Lower edge and slide of a floor robot's bumper, which covers 100° to each side of the nose. Origin on the floor under the centre, nose toward −y, z up, mm; angles from the nose, plus toward +x.
- Bumper shell above: radius 151.5, foot at z = 22.4, with bosses for 2.2 tapping screws down to z = 22.3 at radius 146.9 and −69, −35, −19, 19, 48 and 77°.
- Slides 3 mm rearward on the chassis floor, z = 19, guided by two 4.9 posts at (±54, −124) that end at z = 24 under washers. The posts' spacing may stray by a few tenths. The floor's edge has a radius of 142 about (0, 2); the bottom cover under it, 142 in radius about the origin, reaches up to z = 17.
- Springs 6.2 across, which dip into openings in the floor, push it forward at (±54, −116), z = 20.8. The tips of two switch levers wait just behind it at (±60, −116).
- A brush arm passes through at −51°. It swings 45° about (−80.7, −83.2), with a 12 radius tip 38.7 from there, and its top is at z = 31.2. A soft band makes the tip 12.9 in radius from z = 21 to 28.6.
- 90 N knock at the nose, possibly all on one post.
- 50,000 a year.

The strip must slide, stop and take blows, so it is moulded in tough PC-ABS.

Each post runs in a slot whose ends give the 3 mm of travel and stop the bumper both ways. The left slot is 5.2 mm wide and guides; the right is 5.9 mm, which absorbs the posts' spacing. Collars raise the slot walls to z = 23.7, under the washers. That gives 4.6 mm of contact height, so 90 N on one post presses with 90/(4.9 × 4.6) = 4 MPa.

Tabs on the floor carry these slots, a peg for each spring and an upright wall that works the switches. Two smaller tabs support the strip at the sides.

At the arm's passage the strip would be cut through. It therefore rises round the opening as a frame up to z = 39, with the opening itself reaching z = 33, 1.8 mm over the arm. Six screws enter from below, with their heads sunk in the chamfered edge.

The part in CadQuery (millimetres):

```python
"""Bumper strip."""

from math import cos, radians, sin
import cadquery as cq

LEFT, RIGHT = 1, -1
SIDES = (LEFT, RIGHT)
DRAFT, WALL, THIN = 0.6, 2.0, 1.8
SHUT = 3
CLEAR_D = 2.4
HEAD_ROOM_D = 4.6
R = 151.5
FLOOR_Z = 17
FLOOR_TOP = 19
SEAM_Z = 22.3
BUMPER_END = 100
BUMP = 3
NOTCH_ANGLE, NOTCH_TOP, NOTCH_HALF, FRAME_WIDTH, FRAME_TOP = -51.4, 33, 25.3, 3.6, 39
STRIP_Z, STRIP_R = 17.3, 143.5
STRIP_SCREW_R = 146.9
STRIP_SEAT_Z = 20.6
STRIP_SCREWS = (-69, -35, -19, 19, 48, 77)  # degrees from the nose
GUIDE_X, GUIDE_Y, GUIDE_D, GUIDE_TOP, TAB_END, TAB_TOP = 54, -124, 5, 24, -116, 21  # guide posts and tabs
SPRING_Z = 20.8
HUB, ARM_WAY, SWING = (-114.5, -102), 209, 45
ARM_STAGE = (0.6, 11, 32)  # module and teeth of each of the arm's three gear stages, which set its length
ARM_STEP = ARM_STAGE[0] * (ARM_STAGE[1] + ARM_STAGE[2]) / 2
ARM_TIP = (3 * ARM_STEP, 0)
ARM_PIVOT = (HUB[0] - ARM_TIP[0] * cos(radians(ARM_WAY)), HUB[1] - ARM_TIP[0] * sin(radians(ARM_WAY)))
ARM_TIP_R = 12


def polar(r, angle, about=(0, 0)):
    return about[0] + r * cos(radians(angle)), about[1] + r * sin(radians(angle))


def round_nose(r, angle):
    """A place on the body, by its angle from the nose; + is toward +x."""
    return polar(r, angle - 90)


def level(z):
    return cq.Workplane("XY", origin=(0, 0, z))


def spun(profile):
    """A profile of (radius, height) points, turned about the z axis."""
    return cq.Workplane("XZ").polyline(profile).close().revolve(360, (0, 0, 0), (0, 1, 0))


STRIP_PLACES = [round_nose(STRIP_SCREW_R, a) for a in STRIP_SCREWS]
NOTCH_PLANE = cq.Plane(
    origin=(0, 0, 0),
    xDir=(cos(radians(NOTCH_ANGLE)), sin(radians(NOTCH_ANGLE)), 0),
    normal=(sin(radians(NOTCH_ANGLE)), -cos(radians(NOTCH_ANGLE)), 0),
)


def through_side(outline, r):
    """An outline with rounded corners, drawn through the bumper's side at the notch."""
    sketch = cq.Sketch().polygon([*outline, outline[0]]).vertices().fillet(r)
    return cq.Workplane(NOTCH_PLANE).workplane(offset=R - 20).placeSketch(sketch).extrude(40)


def notch():
    """The side arm's way through the bumper."""
    half = NOTCH_HALF
    return through_side([(-half - 2.3, 0), (half + 5, 0), (half - 1, NOTCH_TOP), (-half + 0.2, NOTCH_TOP)], 3.2)


def arm_sweep():
    """What the arm's band needs at the notch's rear edge as it swings in."""
    reach = ARM_TIP[0] + ARM_TIP_R + 2.6
    ways = (ARM_WAY - SWING - 4, ARM_WAY - 25)
    wedge = [polar(r, a, ARM_PIVOT) for r, a in ((40, ways[0]), (60, ways[0]), (60, ways[1]), (40, ways[1]))]
    foot = STRIP_Z - 1
    return (
        level(foot).moveTo(*ARM_PIVOT).circle(reach).extrude(NOTCH_TOP - 3.5 - foot, taper=SHUT)
        .intersect(level(foot).polyline(wedge).close().extrude(NOTCH_TOP - foot, taper=SHUT))
    )


def notch_frame():
    """The strip rises round the notch, and runs out into the seam on both sides."""
    half, foot = NOTCH_HALF + FRAME_WIDTH, SEAM_Z - 0.5
    outline = [
        (-half - 13, 0), (half + 14, 0), (half + 14, foot), (half + 1.7, foot),
        (half - 1, FRAME_TOP), (-half + 1, FRAME_TOP), (-half - 0.1, foot), (-half - 13, foot),
    ]
    return through_side(outline, 6)


def lower_edge(inner_r, foot):
    """The chamfered lower edge of the body, under the seam."""
    return [
        (inner_r, foot), (144.5, foot), (R - 0.2, 20.2), (R - 0.2, SEAM_Z),
        (R - WALL - 0.2, SEAM_Z), (R - WALL - 0.3, 21.3), (144, FLOOR_TOP), (inner_r, FLOOR_TOP),
    ]


def tabs(z0, z1, draft=0):
    return (
        level(z0)
        .polyline([(48, TAB_END), (48, -137.4), (71, -127), (71, TAB_END)]).close()
        .moveTo((139.9 + 145.6) / 2, 0).rect(145.6 - 139.9, 8)
        .extrude(z1 - z0, taper=draft)
        .mirror("YZ", union=True)
    )


def guide_slot(side, play, z0, z1, more=0):
    return (
        level(z0)
        .moveTo(side * GUIDE_X, GUIDE_Y - BUMP / 2)
        .slot2D(BUMP + GUIDE_D + 2 * more, GUIDE_D + 2 * (play + more), 90)
        .extrude(z1 - z0, taper=DRAFT)
    )


# the strip, open at the rear
rear_wedge = [(0, 0), round_nose(2 * R, BUMPER_END), (2 * R, 2 * R), (-2 * R, 2 * R), round_nose(2 * R, -BUMPER_END)]
part = spun(lower_edge(STRIP_R, STRIP_Z)).cut(
    level(SEAM_Z + 1).polyline(rear_wedge).close().extrude(STRIP_Z - SEAM_Z - 2, taper=DRAFT)
)

# the frame and the notch for the side arm
frame = spun([
    (R - WALL - 0.3, 21), (R - 0.2, 21), (R - 0.2, SEAM_Z),
    (R - 0.45, FRAME_TOP + 1), (R - WALL - 0.05, FRAME_TOP + 1),
]).intersect(notch_frame())
part = part.union(frame).cut(notch()).cut(arm_sweep())
inside = [round_nose(r, a) for r, a in ((130, -68), (R - 4.2, -64.5), (R - 2.9, -61.5), (R - 2.9, -40.5), (130, -34))]
part = part.cut(level(SEAM_Z).polyline(inside).close().extrude(STRIP_Z - 1 - SEAM_Z, taper=DRAFT))

# screw bosses
bosses = (
    level(FLOOR_Z).pushPoints(STRIP_PLACES).circle(6.9 / 2).extrude(SEAM_Z - FLOOR_Z, taper=DRAFT)
    .intersect(spun([(STRIP_R, 18.4), (145, 18.4), (R - 1, 21), (R - 1, SEAM_Z), (STRIP_R, SEAM_Z)]))
)
part = part.union(bosses)

# tabs that ride on the chassis floor: a guide slot, a spring peg and a switch finger at the front
part = part.union(tabs(FLOOR_TOP + 0.1, TAB_TOP, DRAFT))
part = part.union(tabs(FLOOR_TOP - 0.5, FLOOR_TOP + 0.1).cut(cq.Workplane("XY").circle(STRIP_R).extrude(R)))
part = part.union(
    level(TAB_TOP - 0.5)
    .pushPoints([(side * (48 + 71) / 2, TAB_END - THIN / 2) for side in SIDES])
    .rect(71 - 48, THIN)
    .extrude(25.5 - (TAB_TOP - 0.5), taper=DRAFT)
)
part = part.union(
    level(FLOOR_TOP + 0.1)
    .pushPoints([(side * GUIDE_X, TAB_END + 1) for side in SIDES])
    .rect(3.4, 4)
    .extrude(SPRING_Z + 1.7 - (FLOOR_TOP + 0.1), taper=DRAFT)
)

# The left one guides; the right one is wider, so that the posts' spacing may stray.
for side, play in zip(SIDES, (0.1, 0.45)):
    # the washers on the guide posts hold the bumper down by these
    part = part.union(guide_slot(side, play, TAB_TOP, GUIDE_TOP - 0.3, 1.6))
    part = part.cut(guide_slot(side, play, FLOOR_TOP, GUIDE_TOP))

# screw holes, with room for the heads
part = part.cut(
    level(FLOOR_Z).pushPoints(STRIP_PLACES).circle(HEAD_ROOM_D / 2).extrude(STRIP_SEAT_Z - FLOOR_Z, taper=DRAFT)
)
part = part.cut(level(STRIP_SEAT_Z).pushPoints(STRIP_PLACES).circle(CLEAR_D / 2).extrude(SEAM_Z - STRIP_SEAT_Z))

result = part
```
